This plate closes the underside of a small quadcopter beneath its circuit board. It must come off for repair, without screws.

Datum: floor under the craft's centre; x forward, y left, z up; mm.

- Opening in the body: z 2 to 3, up to y ±16.4, from x -30.15 to 32.4, narrowing toward the nose. Behind x -26.2 it reaches only to y ±15.1, beside two corner bosses.
- A deck, z 9.3 to 10.3, has slots 3.4 long at x 19.4 and -19, y ±13.95 to ±15.45. They open into the battery's bay, under a canopy that can't come off before the plate. They can be reached through the bay's mouth at the tail, once the battery is out.
- A downward camera, 8.2 × 3.4, stands into the plate at (-17.3, 1.6).
- Three lamps shine at x -24.9, y -0.2, 1.6 and 3.4.
- Warm chips at (4, 2.4) and (-19.2, -7.8) need air.
- A 4.0 push button works through it at (24.6, -12.7).
- The tail wall has a gap, y 2.7 to 11.3, open below. Close it up to z 5.9.
- 50,000 a year.

With no screws allowed, the plate holds itself by four hooks that reach up through the deck's slots. PC-ABS bears the bending, and injection moulding forms plate, hooks and openings in one shot, with slides for the barbs.

Each hook is 3 mm wide and about 0.9 mm thick. Its square ledge overlaps the deck by 0.45 mm, with 0.15 mm of play below. Over 7.45 mm of free length, snapping in strains it by about 1.1%. A square ledge won't slip off under a knock, so for repair a pick draws the heads inward from the empty battery bay, and a notch in the plate's edge lets it be lifted.

The plate is 1 mm thick. Two grilles of 0.7 mm slots at a pitch of 1.7 mm leave 1 mm bars between them, and their longest slots are divided by bridges. The camera's window is 8.6 × 3.8 mm. An upright tab fills the gap in the tail wall with 0.15 mm a side.

The model, in CadQuery:

```python
"""Belly plate."""

import cadquery as cq

WALL = 1.0
DRAFT = 0.6
LATCH_PLAY = 0.15
TAIL_X = -31.3
BELLY_Z = 2.0
JAW = (33.5, 5.8, BELLY_Z)
JAW_BACK = (27.4, 18.7, BELLY_Z)
DECK_Z = 9.3
DECK_TOP = 10.3
REBATE_Y = 16.4
BARB = 0.5
HOOK_X, HOOK_W, HOOK_Y, HOOK_T, HOOK_Z = (19.4, -19.0), 3.0, 15.4, 0.9, DECK_TOP + LATCH_PLAY
GRILLES, SLOT_W, SLOT_PITCH = [((4.0, 2.4), 9, 16.6), ((-19.2, -7.8), 7, 13.4)], 0.7, 1.7
FLOW_AT, FLOW_WINDOW = (-17.3, 1.6), (8.6, 3.8)
LAMP_X, LAMP_PITCH, LAMP_D = -24.9, 1.8, 1.0
BUTTON_AT = (24.6, -12.7)
BUTTON_D = 4.0
USB_Y, USB_PORT = 7.0, (8.6, 3.4)  # for a Micro USB B plug of 6.85 x 1.8


def whole(half):
    """A symmetric outline from its left half."""
    return [*half, *((x, -y) for x, y in reversed(half))]


def belly_outline(half):
    """The opening for the belly plate; it steps in beside the rear corner bosses."""
    return whole([(TAIL_X + 1.15, half - 1.3), (-26.2, half - 1.3), (-25, half), (JAW_BACK[0] - 0.8, half), (JAW[0] - 1.1, JAW[1] - 0.6)])


top, crest = BELLY_Z + WALL, DECK_TOP + BARB
hook = [(HOOK_Y - HOOK_T - 0.1, top), (HOOK_Y, top), (HOOK_Y, HOOK_Z), (HOOK_Y + BARB, HOOK_Z), (HOOK_Y + BARB, crest + 0.3),
        (HOOK_Y - 0.3, crest + 1.7), (HOOK_Y - HOOK_T + 0.02, crest + 1.7)]

plate = (
    cq.Workplane("XY", origin=(0, 0, BELLY_Z))
    .polyline(belly_outline(REBATE_Y))
    .close()
    .offset2D(-LATCH_PLAY, "intersection")
    .extrude(WALL)
)

for centre, count, longest in GRILLES:
    grille = cq.Workplane("XY", origin=(*centre, BELLY_Z)).transformed(rotate=(0, 0, 45))
    for k in range(-(count // 2), count // 2 + 1):
        length, gap = longest - 2 * SLOT_PITCH * abs(k), {0: 4.2, 1: 1.8}.get(abs(k))
        middles, span = ([(length + gap) / 4, -(length + gap) / 4], (length - gap) / 2) if gap else ([0], length)
        slots = grille.pushPoints([(middle, k * SLOT_PITCH) for middle in middles]).slot2D(span, SLOT_W).extrude(WALL)
        plate = plate.cut(slots)

plate = (
    plate
    .pushPoints([FLOW_AT]).slot2D(*FLOW_WINDOW).cutBlind(WALL)
    .pushPoints([(LAMP_X, FLOW_AT[1] + k * LAMP_PITCH) for k in (-1, 0, 1)]).circle(LAMP_D / 2).cutBlind(WALL)
    .pushPoints([BUTTON_AT]).circle(BUTTON_D / 2 + 0.2).cutBlind(WALL)
    .pushPoints([(-2, -REBATE_Y)]).rect(6, 1.4).cutBlind(WALL)  # pry notch
)

# A tab closes the tail's wall under the USB socket
half = USB_PORT[0] / 2 - LATCH_PLAY
tab = cq.Workplane("XY", origin=(TAIL_X + 0.25, USB_Y, BELLY_Z)).box(1.75, 2 * half, WALL, centered=(False, True, False))
tab_wall = (
    cq.Workplane("XY", origin=(TAIL_X + 0.25 + WALL / 2, USB_Y, top))
    .rect(WALL, 2 * half)
    .extrude(DECK_Z - USB_PORT[1] - top, taper=DRAFT)
)
plate = plate.union(tab).union(tab_wall)

# Four hooks catch on the deck with square ledges; a pick draws their heads inward from the empty bay, and the plate lifts at its pry notch
for x in HOOK_X:
    sides = cq.Workplane("XY", origin=(x, 15, top)).rect(HOOK_W, 10).extrude(DECK_TOP + 2.5 - top, taper=DRAFT)
    latch = cq.Workplane("YZ", origin=(x, 0, 0)).polyline(hook).close().extrude(2, both=True).intersect(sides)
    plate = plate.union(latch).union(latch.mirror("XZ"))

result = plate
```
